A coolant plug is shut by a sprung poppet that a flat 3.95 mm stem pushes 7.5 mm inward, after which 2 l/min must flow past it in either direction. From the poppet's front face, the plug's 4.0 mm valve bore runs back 1.9 mm, then opens at 30 degrees a side to a 5.5 mm bore that continues over the whole stroke; a 2.2 x 1 O-ring seals in the 4.0 mm part, and the cone is the poppet's stop. The spring behind it is 5.2 mm outside with a 4.0 mm bore, and pushes with 5.9 N shut and 13.9 N at full stroke. Pressure of up to 20.7 bar adds 26 N against the stop. Plan for 50,000 a year, in deionised water or glycol mix.

Once open, the head sits in the wide bore with nothing round it, so the guiding has to come from behind. Lands of 5.45 mm run in the 5.5 mm bore for about 3.6 mm and keep the head in line for its return.

Three flutes of 5 mm diameter leave about 18 mm² between the lands, of which about 9 mm² opens straight into the spring's bore, about as much as there is round the seal. They start 0.4 mm behind the O-ring groove, so its rear wall stays whole, and run out at the rear so the cutter has a clear way in.

The head is 3.95 mm with a 2.35 mm groove, for about 16% squeeze. A 30 degree cone behind it matches the stop. At the back, a 3.8 mm spigot centres the spring, which bears on the ends of the lands.

The material is 316 stainless, turned in one chucking before the flutes are milled.

The part in CadQuery (millimetres):

```python
"""Poppet."""

from math import radians, tan
import cadquery as cq


def taper(d1, d2, angle=45):
    """Length of a cone between two diameters."""
    return abs(d1 - d2) / 2 / tan(radians(angle))


VALVE_BORE = 4.0
PLAY = 0.05  # of what slides or slips in
HEAD_D = VALVE_BORE - PLAY
RECESS = 0.4  # the poppet's front face lies this far behind the plug's tip
EDGE = 0.1  # broken edges
GROOVE_W = 1.2  # for a cord of 1
VALVE_GROOVE_D = 2.35
LAND = 0.5  # beside a groove
TIP_LAND, STOP_ANGLE = 2.3, 30  # the valve bore ends in a cone that stops the poppet and leads its seal in
GUIDE_BORE = 5.5  # guides poppet and spring over the whole stroke, and leaves 9 mm2 round the valve seals
POPPET_HEAD_L = TIP_LAND - RECESS - taper(HEAD_D, VALVE_BORE, STOP_ANGLE)
GUIDE_D, GUIDE_END = GUIDE_BORE - PLAY, 6.8
GUIDE_Z = POPPET_HEAD_L + taper(HEAD_D, GUIDE_D, STOP_ANGLE)
SPIGOT_D, POPPET_L = 3.8, 7.4  # centres the spring
FLUTES, FLUTE_D, FLUTE_CIRCLE, FLUTE_Z = 3, 5.0, 6.3, 2.1  # pass the coolant into the spring's bore


def half_section(*corners):
    """The outline between the axis and corners of (diameter, z)."""
    points = [(0, corners[0][1]), *[(d / 2, z) for d, z in corners], (0, corners[-1][1])]
    return cq.Workplane("XZ").polyline(points).close()


flutes = (
    cq.Workplane("XY", origin=(0, 0, FLUTE_Z))
    .polarArray(FLUTE_CIRCLE / 2, 0, 360, FLUTES)
    .circle(FLUTE_D / 2)
    .extrude(POPPET_L)
)

poppet = (
    half_section(
        (HEAD_D, 0), (HEAD_D, LAND),
        (VALVE_GROOVE_D, LAND), (VALVE_GROOVE_D, LAND + GROOVE_W),
        (HEAD_D, LAND + GROOVE_W), (HEAD_D, POPPET_HEAD_L),
        (GUIDE_D, GUIDE_Z), (GUIDE_D, GUIDE_END),
        (SPIGOT_D, GUIDE_END), (SPIGOT_D, POPPET_L))
    .revolve(360, (0, 0, 0), (0, 1, 0))
    .faces("<Z").edges().chamfer(EDGE)
    .cut(flutes)
)

result = poppet
```
